This is the middle section of a model-aircraft servo's case, 20,000 a year, and it must draw heat from a motor that gives off 24 W when stalled. Measured from the middle of the servo's bottom, it meets a cover at z = 2.5 and a top case at z = 23.8, both 40 x 20 with 1.2 corners; the cover brings its own seal, and pilots by spigots 17.3 across and 0.7 high, round about x = ±10.2; the section surrounds a motor 17.0 across at x = -9.8, a potentiometer on ears reaching 8.3 from x = 10.2, a board 30.6 x 17.3 with round shoulders and its top at z = 3.4, and an oval nylon gear deck 17.42 wide, end centres at x = ±10.2, underside at z = 21.8, which passes on about 210 N of side load. Four M2 screws run through at x = ±17.6, y = ±8, a 0.8 sponge cord round the deck needs a 0.5 deep gland, and a cable boot's neck, 5.9 x 2.8 when free and to be squeezed by 0.3 each way, leaves at the lower seam on the +x end.

Heat and side load call for metal, so I use 6063-T6. Motor bore and electronics bay both run straight through, which suits an extrusion, sawn to length, milled from both ends and anodised.

The bore is 17.2, leaving 0.1 round the can and 1.4 of wall at the sides. As extruded it could be 0.2 out and pinch the can, so the die leaves it at 16.6, and it is bored to size when the top is milled. A 1.0 web parts it from the bay. The bay's side walls are 2.0 thick, so their ends serve as ledges once the rebates are milled.

- **Top:** an oval rebate 17.5 wide and 2.0 deep holds the deck with 0.04 a side. Its end centres are 0.2 further apart than the deck's, for the nylon to swell.
- **Seal:** a step 0.5 deep round the rebate forms the gland with the deck's edge. It leaves a lip only 0.3 thick at the middle of each end, and 0.15 at the chamfered edge.
- **Bottom:** a rebate 0.9 deep stops the board at z = 3.4. Its round ends, 17.6 across, take the cover's spigots with 0.15 a side.

The 2.2 screw holes lie 0.3 outside the gland, so they need no seals. The boot's notch, 5.6 x 2.5, is open at the seam, so the boot goes in from below.

CAD program (build123d, mm):

```python
"""Middle case."""

from build123d import *

UP = (Align.CENTER, Align.CENTER, Align.MIN)
CASE_L = 40.0
CASE_W = 20.0
CORNER_R, SEAM_CHAMFER = 1.2, 0.15
LOWER_SEAM_Z, UPPER_SEAM_Z = 2.5, 23.8
REGISTER_D, ROOM_D = 17.4, 17.2  # widths of the ovals inside the seals
SCREW_X, SCREW_Y = 17.6, 8.0  # outside the seals
SCREW_CLEAR_D = 2.2
SEAL_CORD, GLAND_H = 0.8, 0.5
GLAND_D = REGISTER_D + 2 * SEAL_CORD
OUTPUT_X = 10.2
CENTRE_X = OUTPUT_X - 11.0
MOTOR_X = CENTRE_X - 9.0  # the motor's axis
WALL, WEB, PROFILE_R = 2.0, 1.0, 1.0
SEAT_D, BOARD_REBATE_D = 17.2, 17.6
DECK_REBATE_D, DECK_SWELL = 17.5, 0.2  # close across, where the metal takes the gears' side loads; longer, for the nylon to swell
DECK_Z = 21.8
BOARD_T = 0.8
BOARD_Z = 2.6
BOARD_TOP_Z = BOARD_Z + BOARD_T
BOOT_NECK = (5.6, 2.5)


def level(z):
    return Plane.XY.offset(z)


CORNERS = [(sx, sy) for sx in (1, -1) for sy in (1, -1)]
SCREWS = [(sx * SCREW_X, sy * SCREW_Y) for sx, sy in CORNERS]


def oval_sketch(d, bore=None, longer=0.0):
    """The seams' outline, round about the output at one end and alike at the other; with a bore, a ring."""
    with BuildSketch() as sketch:
        SlotCenterToCenter(2 * OUTPUT_X + longer, d)
        if bore:
            SlotCenterToCenter(2 * OUTPUT_X, bore, mode=Mode.SUBTRACT)
    return sketch.sketch


def bay_sketch(inset=0.0):
    """The middle case's room for the electronics, whose walls are ledges for deck and board."""
    with BuildSketch() as sketch:
        add(oval_sketch(ROOM_D - 2 * inset))
        Rectangle(CASE_L - 2 * (WALL + inset), CASE_W - 2 * (WALL + inset), mode=Mode.INTERSECT)
        with Locations((MOTOR_X, 0)):
            Circle(SEAT_D / 2 + WEB + inset, mode=Mode.SUBTRACT)
        fillet(sketch.vertices().group_by(Axis.X)[0], PROFILE_R)
    return sketch.sketch


def middle_profile_sketch(seat_d=SEAT_D):
    """The section; the die's has a smaller seat_d, which leaves stock in the motor bore."""
    with BuildSketch() as sketch:
        RectangleRounded(CASE_L, CASE_W, CORNER_R)
        add(bay_sketch(), mode=Mode.SUBTRACT)
        with Locations((MOTOR_X, 0)):
            Circle(seat_d / 2, mode=Mode.SUBTRACT)
    return sketch.sketch


with BuildPart() as case:
    with BuildSketch(level(LOWER_SEAM_Z)):
        add(middle_profile_sketch())
    extrude(amount=UPPER_SEAM_Z - LOWER_SEAM_Z)
    chamfer([edge for end in case.faces().filter_by(Axis.Z) for edge in end.outer_wire().edges()], SEAM_CHAMFER)
    with BuildSketch(level(LOWER_SEAM_Z)):
        add(oval_sketch(BOARD_REBATE_D))
    extrude(amount=BOARD_TOP_Z - LOWER_SEAM_Z, mode=Mode.SUBTRACT)
    with BuildSketch(level(DECK_Z)):
        add(oval_sketch(DECK_REBATE_D, longer=DECK_SWELL))
    extrude(amount=UPPER_SEAM_Z - DECK_Z, mode=Mode.SUBTRACT)
    with BuildSketch(level(UPPER_SEAM_Z)):  # a step, which with the deck's rim makes the upper seal's groove
        add(oval_sketch(GLAND_D))
    extrude(amount=-GLAND_H, mode=Mode.SUBTRACT)
    with Locations(*[(x, y, LOWER_SEAM_Z) for x, y in SCREWS]):
        Cylinder(SCREW_CLEAR_D / 2, UPPER_SEAM_Z - LOWER_SEAM_Z, align=UP, mode=Mode.SUBTRACT)
    with Locations((CASE_L / 2, 0, LOWER_SEAM_Z)):  # notch for the boot
        Box(4 * WALL, *BOOT_NECK, align=UP, mode=Mode.SUBTRACT)

result = case.part
```
